This pull stud holds an SK40 tool holder in a milling spindle and passes coolant to the cutter. Heights are in mm from the holder's end face, positive toward the spindle.

- Holder: end face 23 across; counterbore 17 H7, 8.2 deep, mouth chamfered to 18; M16 x 2 tapped fully from -12 to -30. Use 17 f7, thread 6g, flange 23, tip at -28.
- Gripper: head 19 f7, ending at 26; shoulder rim at 20, sloping 15° toward the holder as it nears the neck; neck 14 f7, clear from 10 up. Fingers pass R1.2 under the head.
- An O-ring 14 x 1.5 seals against the counterbore at 70 bar.

Loads: 15 kN per clamping, 37.5 kN proof, 50 N m from a 19 mm open wrench. Coolant: 30 l/min, 3 bar loss at most. It spins at 15,000 rpm. We need 12,000 a year.

The shoulder must be hard and the thread tough, so I turn the stud from 16MnCr5 bar and case-harden it with thread, relief and bore stopped off. It is blackened, then ground on its working faces, between 60° centre seats in the bore's ends.

A 7 mm bore loses about 1.4 bar. It leaves 94 mm² in the 13 mm thread relief, the weakest section: 398 MPa at proof load.

The pilot is 8 mm long, so the flange seats before the pilot bottoms. Its groove, 2.1 mm wide with a 14.6 mm floor, squeezes the O-ring 18%. An undercut beside the flange gives the grinding wheel its run-out.

Two opposite flats, 18.9 mm apart, take the wrench, keep the balance and leave more seat than a hexagon. A 45° cone and an R2.5 fillet lead into the neck, which is at its ground size by 9.8 mm. The R1 fillet under the head clears the fingers.

The model, in build123d:

```python
"""Stud."""

from math import ceil, radians, tan
from build123d import *

LENGTH = 54
END_Z = 26
TIP_Z = END_Z - LENGTH
HEAD_D = 19 - 0.03  # middle of f7
LEAD_IN = 2.2
LEAD_IN_ANGLE = 30
PULL_Z = 20
PULL_ANGLE = 15  # slope of the shoulder that the fingers pull on
HEAD_FILLET = 1  # under the head
HEAD_ROUND = 0.2
NECK_D = 14 - 0.025  # middle of f7
NECK_FILLET = 2.5
GRIND_STOCK = 0.1
STEP_Z = 9.4
STEP_FILLET = 0.5
FLANGE_D = 23
FLANGE_RIM = 3.9
FLANGE_CHAMFER = 0.6
FLANGE_ROUND = 1
CONE_ANGLE = 45
FLATS = 18.9
PILOT_D = 17 - 0.025  # middle of f7
PILOT_LENGTH = 8
PILOT_LEAD = 0.3  # lead-in for the O-ring
UNDERCUT_WIDTH = 1.7
UNDERCUT_D = 16.3  # the wheel's run-out at the flange
UNDERCUT_FILLET = 0.5
GROOVE_Z = -4.8
GROOVE_WIDTH = 2.1
GROOVE_D = 14.6  # the groove's floor
GROOVE_FILLET = 0.4
GROOVE_EDGE = 0.15  # edge break
THREAD_D = 16
PITCH = 2
THREAD_ANGLE = 60
CREST_D = THREAD_D - 0.1  # class 6g allows 15.68 to 15.96
ROOT_D = 13.4
ROOT_WIDTH = PITCH / 6
THREAD_START = TIP_Z - 1.2
THREAD_LENGTH = 14.5
TIP_CHAMFER = 2
RELIEF_D = 13
RELIEF_FILLET = 1
RAMP_ANGLE = 30
BORE_D = 7  # straight through
HEAD_SEAT_D = 7.6
TIP_SEAT_D = 8.5  # wider, since it bears the tailstock and has no case
SEAT_ANGLE = 60
END_D = HEAD_D - 2 * LEAD_IN * tan(radians(LEAD_IN_ANGLE))
NECK_TOP = PULL_Z - (HEAD_D - NECK_D) / 2 * tan(radians(PULL_ANGLE))
STEP_D = NECK_D + 2 * GRIND_STOCK
STEP_TOP = STEP_Z + GRIND_STOCK / tan(radians(RAMP_ANGLE))
NECK_FOOT = FLANGE_RIM + (FLANGE_D - STEP_D) / 2 / tan(radians(CONE_ANGLE))
UNDERCUT_FOOT = -UNDERCUT_WIDTH + (PILOT_D - UNDERCUT_D) / 2 / tan(radians(RAMP_ANGLE))
THREAD_END = TIP_Z + THREAD_LENGTH
RELIEF_FOOT = THREAD_END + (CREST_D - RELIEF_D) / 2 / tan(radians(RAMP_ANGLE))
OUTLINE = {
    "tip": (CREST_D - 2 * TIP_CHAMFER, TIP_Z, 0),
    "thread start": (CREST_D, TIP_Z + TIP_CHAMFER, 0),
    "thread end": (CREST_D, THREAD_END, 0),
    "relief start": (RELIEF_D, RELIEF_FOOT, RELIEF_FILLET),
    "relief end": (RELIEF_D, -PILOT_LENGTH, RELIEF_FILLET),
    "pilot edge": (PILOT_D - 2 * PILOT_LEAD * tan(radians(RAMP_ANGLE)), -PILOT_LENGTH, 0),
    "pilot start": (PILOT_D, PILOT_LEAD - PILOT_LENGTH, 0),
    "pilot end": (PILOT_D, -UNDERCUT_WIDTH, 0),
    "undercut start": (UNDERCUT_D, UNDERCUT_FOOT, UNDERCUT_FILLET),
    "undercut end": (UNDERCUT_D, 0, UNDERCUT_FILLET),
    "flange edge": (FLANGE_D - 2 * FLANGE_CHAMFER, 0, 0),
    "flange start": (FLANGE_D, FLANGE_CHAMFER, 0),
    "flange end": (FLANGE_D, FLANGE_RIM, FLANGE_ROUND),
    "neck foot": (STEP_D, NECK_FOOT, NECK_FILLET),
    "step": (STEP_D, STEP_Z, 0),
    "neck start": (NECK_D, STEP_TOP, STEP_FILLET),
    "neck end": (NECK_D, NECK_TOP, HEAD_FILLET),
    "head start": (HEAD_D, PULL_Z, HEAD_ROUND),
    "head end": (HEAD_D, END_Z - LEAD_IN, 0),
    "end": (END_D, END_Z, 0),
}


def thread_turn():
    """One turn of the thread's groove."""
    mouth = ROOT_WIDTH + (THREAD_D - ROOT_D) * tan(radians(THREAD_ANGLE / 2))
    with BuildPart() as turn:
        with BuildLine():
            Helix(PITCH, PITCH, ROOT_D / 2)
        with BuildSketch(Plane.XZ):
            Polygon((ROOT_D / 2, -ROOT_WIDTH / 2), (THREAD_D / 2, -mouth / 2),
                    (THREAD_D / 2, mouth / 2), (ROOT_D / 2, ROOT_WIDTH / 2), align=None)
        sweep(is_frenet=True)
    return turn.part


thread_groove = thread_turn()
with BuildPart() as stud:
    # Turned body
    with BuildSketch(Plane.XZ) as section:
        Polygon((0, TIP_Z), *[(d / 2, z) for d, z, _ in OUTLINE.values()], (0, END_Z), align=None)
        for d, z, radius in OUTLINE.values():
            if radius:
                fillet(section.vertices().sort_by_distance((d / 2, z))[0], radius)
        # Seal groove
        with Locations((GROOVE_D / 2, GROOVE_Z)):
            Rectangle(PILOT_D - GROOVE_D, GROOVE_WIDTH, align=(Align.MIN, Align.CENTER), mode=Mode.SUBTRACT)
        groove = (Axis.Y, GROOVE_Z - GROOVE_WIDTH, GROOVE_Z + GROOVE_WIDTH)
        chamfer(section.vertices().filter_by_position(*groove).group_by(Axis.X)[-1], GROOVE_EDGE)
        fillet(section.vertices().filter_by_position(*groove).group_by(Axis.X)[0], GROOVE_FILLET)
    revolve(axis=Axis.Z)
    # Thread, running out in the relief
    for n in range(ceil((RELIEF_FOOT - THREAD_START) / PITCH)):
        add(Pos(0, 0, THREAD_START + n * PITCH) * thread_groove, mode=Mode.SUBTRACT)
    # Coolant bore and centre seats
    for end, seat_d in ((Plane.XY.offset(END_Z), HEAD_SEAT_D), (Plane.YX.offset(-TIP_Z), TIP_SEAT_D)):
        with Locations(end):
            CounterSinkHole(BORE_D / 2, seat_d / 2, LENGTH, SEAT_ANGLE)
    # Wrench flats
    with BuildSketch():
        with GridLocations(0, FLATS + FLANGE_D, 1, 2):
            Rectangle(FLANGE_D, FLANGE_D)
    extrude(amount=NECK_FOOT, mode=Mode.SUBTRACT)

result = stud.part
```
